This part carries a 750 W servo motor on its machine. Lengths run rearward from the mounting face, in mm.
- Machine: 80 square, pilot 70 h7 x 3, four M6 socket screws on a 90 circle at 45 degrees.
- Steel stator, 74.1 across, from 24.2 to 72.2; 8.36 N m peak; frame up to 92 C.
- Bearing 42 across, 4.5 to 16.5, sliding, 564 N across; a 42 x 1.5 O-ring stops creep.
- Seal carrier, 62 across, seated at 0.5: three M3 on 54, from 90 degrees, over another such O-ring.
- Rear bracket at 92: spigot 74.37, reaching in to 87.5; four M4 on 84 at 58 degrees.
- Cable cap 23.4 x 27.4, centred at 75.5, seated 39 above the axis: M2.5 at 8.2 either side, at 80; earth screw M3, 6 aside, at 73.9; plug 13 x 4 at 84.2.

Coolant splashes it. 50,000 a year.

Bearing and stator must share one axis, so flange, bearing hub and barrel are a single A380 die casting. Its rear register, stator bore and bearing seat are turned in one chucking.

The bore is 74.0, so the core is shrunk in 0.1 tight, against a shoulder about 1.1 wide at 24.2. Half of that fit remains at 90 C, which still holds far more than 8.36 N m. The bearing's seat is 42.012, so the ring can slide, with a groove for the creep O-ring at 10.5.

Six 2.5 mm ribs and three screw bosses stiffen the wall between bearing hub and barrel. Reliefs at the four corners make room for the M6 heads. Outside faces have 0.5 degrees of draft, and cored pockets lighten the thick spots where the lobes meet the flange. A flat milled on top gives the cap its seat and the earth lug bare metal; at least 1.8 mm of wall remains under it.

The part in FreeCAD (millimetres):

```python
"""Housing."""

import math

import FreeCAD as App
import Part
from FreeCAD import Vector

PITCH = {2.5: 0.45, 3: 0.5, 4: 0.7, 5: 0.8, 6: 1.0}
CLEAR = {2.5: 2.9, 3: 3.4, 4: 4.5, 6: 6.6}
DRILL_POINT = 140
LEAD_IN = 0.3
STOCK = 0.6  # on the machined faces of die castings
PARTING_STOCK = 0.8  # on the face that carries the gate
CAST_R = 0.8
FLANGE, FLANGE_T, FLANGE_R = 80, 8, 7
BOLT_PCD, BOLT_SEAT_D = 90, 10.5
PILOT_D, PILOT_H, PILOT_BORE = 69.985, 3, 63
DRAFT = 0.5  # so that the castings leave their dies
TIE_SIDE, PLAIN_SIDE, WAIST_R = 26.6, 25.8, 39.7
EDGE_R, ROOT_R, FOOT_R = 2, 2, 1.5
SEAM_Z = 92
RIM_Z = 113
TIE_PCD, TIE_ANGLE, TIE_THREAD_L = 84, 58, 10
RECESS_Z, FRONT_WALL_Z, HUB_D, HUB_Z = 0.5, 4.5, 48, 15.5
RIBS, RIB_T, RIB_Z = 6, 2.5, 13
BORE_DRAFT, CORE_DRAFT = 0.7, 3
POCKET_D, POCKET_PCD, POCKET_ANGLES, POCKET_Z = 5, 82, (58, 31), 15
STATOR_BORE, REGISTER_D, REGISTER_Z = 74, 74.4, 86
CARRIER_PCD, CARRIER_ANGLE, CARRIER_THREAD_L = 54, 90, 7
ORING_SEAT = 1.15
GROOVE_W = 2
FRONT_ORING_ROOM = 46
CREEP_GROOVE_D, CREEP_GROOVE_Z = 44.5, 10.5  # its O-ring keeps the floating bearing from turning in the warm seat
FRONT_BEARING = (20, 42, 12)
FRONT_SEAT_PLAY = 0.012
STACK_Z = 24.2
STACK_L = 48
BOBBIN_OUTER = (16.8, 8)
RING_T = 1.6
RING_Z = STACK_Z + STACK_L + BOBBIN_OUTER[1]
PHASE_SOCKET = (13.6, 3.8, 5.3)
PHASE_SOCKET_FOOT = 0.5
PHASE_Z = RING_Z + RING_T + PHASE_SOCKET_FOOT + PHASE_SOCKET[1] / 2
BOSS_D = 7
POWER_CAP, POWER_CAP_Z, POWER_SEAT_Y = (23.4, 27.4, 15.8), 75.5, 39
POWER_SCREWS = [(-8.2, -4.5), (8.2, -4.5)]
POWER_WAY = (0, POWER_CAP_Z - PHASE_Z)
POWER_WAY_SIZE = (14, 5)
EARTH_SCREW = (6, 1.6)

ORIGIN, AXIS = Vector(0, 0, 0), Vector(0, 0, 1)


def polar(radius, angle):
    return radius * math.cos(math.radians(angle)), radius * math.sin(math.radians(angle))


def pattern(pcd, count, angle):
    return [polar(pcd / 2, angle + 360 / count * k) for k in range(count)]


def slope(length, angle):
    return length * math.tan(math.radians(angle))


def on_seat(x, y):
    """A point on the power cap's seat: upright on the body, with its Y toward the flange."""
    return Vector(x, POWER_SEAT_Y, POWER_CAP_Z - y)


def outline(z, arcs):
    """A closed wire at z of (x, y, radius, from, to) arcs, joined by lines; radius 0 gives a sharp corner."""
    points = []
    for x, y, radius, start, end in arcs:
        points.append([Vector(x, y, z) + Vector(*polar(radius, angle), 0)
                       for angle in (start, (start + end) / 2, end)])
    edges = []
    for k, (first, middle, last) in enumerate(points):
        previous = points[k - 1][2]
        if previous.distanceToPoint(first) > 1e-6:
            edges.append(Part.LineSegment(previous, first).toShape())
        if first.distanceToPoint(last) > 1e-6:
            edges.append(Part.Arc(first, middle, last).toShape())
    return Part.Wire(edges)


def half_section(points):
    """A face of (radius, z) points, to be revolved about Z."""
    corners = [Vector(r, 0, z) for r, z in points]
    return Part.Face(Part.makePolygon(corners + corners[:1]))


def drill_depth(thread, length):
    return length + 3 * PITCH[thread]


def tapped_hole(thread, length):
    """A blind tapped hole with the drill's run-out and point, from the origin down."""
    core, depth = (thread - PITCH[thread]) / 2, drill_depth(thread, length)
    return half_section([(0, 0), (thread / 2, 0), (thread / 2, -length), (core, -length), (core, -depth),
                         (0, -depth - slope(core, 90 - DRILL_POINT / 2))]).revolve(ORIGIN, AXIS, 360)


BOLTS = pattern(BOLT_PCD, 4, 45)
TIES = pattern(TIE_PCD, 4, TIE_ANGLE)
POCKETS = [xy for angle in POCKET_ANGLES for xy in pattern(POCKET_PCD, 4, angle)]
CARRIER_SCREWS = pattern(CARRIER_PCD, 3, CARRIER_ANGLE)


def corner_relief(z):
    """What is cut from the top right corner of the square body at z."""
    inset = slope(z, DRAFT)
    x, y, waist = TIE_SIDE - inset, PLAIN_SIDE - inset, WAIST_R - inset
    root = ROOT_R + slope(z - FLANGE_T, DRAFT)
    upper = math.degrees(math.acos((x + root) / (waist + root)))
    lower = math.degrees(math.asin((y + root) / (waist + root)))
    return outline(z, [
        (x, y + 20, 0, 0, 0),
        (*polar(waist + root, upper), root, 180, 180 + upper),
        (0, 0, waist, upper, lower),
        (*polar(waist + root, lower), root, 180 + lower, 270),
        (x + 20, y, 0, 0, 0),
        (x + 20, y + 20, 0, 0, 0),
    ])


FRONT_SEAT_R = (FRONT_BEARING[1] + FRONT_SEAT_PLAY) / 2

front, rear = -PARTING_STOCK, SEAM_Z + STOCK
mouth = STATOR_BORE / 2 - 0.3
wall, hub = mouth - slope(rear - RIB_Z, BORE_DRAFT), HUB_D / 2 + slope(HUB_Z - RIB_Z, CORE_DRAFT)


def body_outline(z):
    """The square body at z, before its corners are relieved."""
    middle = FLANGE / 2 - slope(front, DRAFT) - FLANGE_R
    radius = FLANGE_R - slope(z - front, DRAFT)
    return outline(z, [(middle, middle, radius, 0, 90), (-middle, middle, radius, 90, 180),
                       (-middle, -middle, radius, 180, 270), (middle, -middle, radius, 270, 360)])


def bay_outline(z):
    """The bay at z between the rib with a screw boss on +Y and the next rib clockwise."""
    inset = slope(RIB_Z - z, CORE_DRAFT)
    foot = FOOT_R - inset
    rib, next_rib = CARRIER_ANGLE, CARRIER_ANGLE - 360 / RIBS
    boss_y = CARRIER_PCD / 2
    # the corner roundings' centres, by their distances from the axis, the boss and the ribs
    in_wall, off_hub, off_boss, off_rib = wall - FOOT_R, hub + FOOT_R, BOSS_D / 2 + FOOT_R, RIB_T / 2 + FOOT_R
    at_wall = math.degrees(math.asin(off_rib / in_wall))
    at_hub = math.degrees(math.asin(off_rib / off_hub))
    y = (boss_y ** 2 + off_hub ** 2 - off_boss ** 2) / (2 * boss_y)
    hub_end = math.degrees(math.asin(y / off_hub))
    boss_low = math.degrees(math.asin((y - boss_y) / off_boss))
    boss_high = math.degrees(math.acos(off_rib / off_boss))
    return outline(z, [
        (0, 0, wall - inset, next_rib + at_wall, rib - at_wall),
        (*polar(in_wall, rib - at_wall), foot, rib - at_wall, 180),
        (off_rib, boss_y + polar(off_boss, boss_high)[1], foot, 180, 180 + boss_high),
        (0, boss_y, BOSS_D / 2 + inset, boss_high, boss_low),
        (*polar(off_hub, hub_end), foot, 180 + boss_low, 180 + hub_end),
        (0, 0, hub + inset, hub_end, next_rib + at_hub),
        (*polar(off_hub, next_rib + at_hub), foot, 180 + next_rib + at_hub, next_rib + 270),
        (*polar(in_wall, next_rib + at_wall), foot, next_rib - 90, next_rib + at_wall),
    ])


relief = Part.makeLoft([corner_relief(FLANGE_T), corner_relief(FLANGE_T + SEAM_Z)], True, True)
relief = relief.makeFillet(FOOT_R, [e for e in relief.Edges if e.CenterOfMass.z < FLANGE_T + 0.01])

# between the ribs and screw bosses that tie the bearing hub to the wall
bay = Part.makeLoft([bay_outline(FRONT_WALL_Z), bay_outline(RIB_Z)], True, True)
bay = bay.makeFillet(CAST_R, [e for e in bay.Edges if e.CenterOfMass.z < FRONT_WALL_Z + 0.01])
bays = [half.rotated(ORIGIN, AXIS, angle)
        for half in (bay, bay.mirror(ORIGIN, Vector(1, 0, 0))) for angle in (0, 120, 240)]

casting = Part.makeLoft([body_outline(front), body_outline(rear)], True, True)
for angle in (0, 90, 180, 270):
    casting = casting.cut(relief.rotated(ORIGIN, AXIS, angle))
casting = casting.makeFillet(EDGE_R, [e for e in casting.Edges if e.BoundBox.ZLength > SEAM_Z / 2
                                      and max(abs(e.CenterOfMass.x), abs(e.CenterOfMass.y)) > FLANGE / 2 - 1])
casting = casting.cut(half_section([(0, rear), (mouth, rear), (wall, RIB_Z), (hub, RIB_Z),
                                    (HUB_D / 2, HUB_Z), (0, HUB_Z)]).revolve(ORIGIN, AXIS, 360))
for bay in bays:
    casting = casting.cut(bay)
casting = casting.fuse(Part.makeCylinder(PILOT_D / 2 + STOCK, PILOT_H + STOCK, Vector(0, 0, -PILOT_H - STOCK)))
for x, y in BOLTS:  # flat seats for ISO 4762 M6 heads
    casting = casting.cut(Part.makeCone(BOLT_SEAT_D / 2 - 0.05, BOLT_SEAT_D / 2, FOOT_R, Vector(x, y, FLANGE_T)))
for x, y in POCKETS:  # cored where the lobes meet the flange
    casting = casting.cut(Part.makeCone(POCKET_D / 2, POCKET_D / 2 - 0.7, POCKET_Z - front, Vector(x, y, front)))

HOUSING_FACE = [(FLANGE, 0), (PILOT_D / 2, 0), (PILOT_D / 2, -PILOT_H + 0.5), (PILOT_D / 2 - 0.5, -PILOT_H), (PILOT_BORE / 2, -PILOT_H)]
HOUSING_FRONT_BORE = [(PILOT_BORE / 2, RECESS_Z), (FRONT_ORING_ROOM / 2, RECESS_Z),
                      (FRONT_ORING_ROOM / 2, RECESS_Z + ORING_SEAT), (FRONT_SEAT_R + LEAD_IN, RECESS_Z + ORING_SEAT),
                      (FRONT_SEAT_R, RECESS_Z + ORING_SEAT + LEAD_IN)]
HOUSING_REAR_BORE = [(REGISTER_D / 2 + 0.35, SEAM_Z), (REGISTER_D / 2, SEAM_Z - 0.8), (REGISTER_D / 2, REGISTER_Z),
                     (STATOR_BORE / 2, REGISTER_Z - 0.8), (STATOR_BORE / 2, STACK_Z)]
POWER_FLAT = (POWER_CAP[0] + 0.6, POWER_CAP[1] + 0.6, 2.1)

housing = casting.cut(half_section([*HOUSING_FACE, *HOUSING_FRONT_BORE, (FRONT_SEAT_R, HUB_Z), (0, HUB_Z),
                                    (0, -10), (FLANGE, -10)]).revolve(ORIGIN, AXIS, 360))
housing = housing.cut(Part.makeCylinder(CREEP_GROOVE_D / 2, GROOVE_W, Vector(0, 0, CREEP_GROOVE_Z - GROOVE_W / 2)))
housing = housing.cut(half_section([(FLANGE, SEAM_Z), *HOUSING_REAR_BORE, (0, STACK_Z), (0, RIM_Z),
                                    (FLANGE, RIM_Z)]).revolve(ORIGIN, AXIS, 360))
for x, y in BOLTS:
    housing = housing.cut(Part.makeCylinder(CLEAR[6] / 2, FLANGE_T, Vector(x, y, 0)))
tie_hole = tapped_hole(4, TIE_THREAD_L)
for x, y in TIES:
    housing = housing.cut(tie_hole.translated(Vector(x, y, SEAM_Z)))
# drilled from the shaft's side
carrier_hole = tapped_hole(3, CARRIER_THREAD_L).rotated(ORIGIN, Vector(1, 0, 0), 180)
for x, y in CARRIER_SCREWS:
    housing = housing.cut(carrier_hole.translated(Vector(x, y, RECESS_Z)))

# bare flat for the cap and the earth lug
width, height, radius = POWER_FLAT
flat = Part.makeBox(width, 2, height, on_seat(-width / 2, height / 2))
flat = flat.makeFillet(radius, [e for e in flat.Edges if abs(e.Length - 2) < 0.01])
housing = housing.cut(flat)

length, width = POWER_WAY_SIZE
end = (length - width) / 2
way = Part.Face(outline(0, [(-end, 0, width / 2, 90, 270), (end, 0, width / 2, -90, 90)])).extrude(Vector(0, 0, 6))
housing = housing.cut(way.rotated(ORIGIN, Vector(1, 0, 0), 90).translated(on_seat(*POWER_WAY)))
for x, y in POWER_SCREWS:
    housing = housing.cut(Part.makeCylinder(2.5 / 2, 6, on_seat(x, y), Vector(0, -1, 0)))
housing = housing.cut(Part.makeCylinder(3 / 2, 6, on_seat(*EARTH_SCREW), Vector(0, -1, 0)))

result = housing.removeSplitter()
Part.show(result)
```
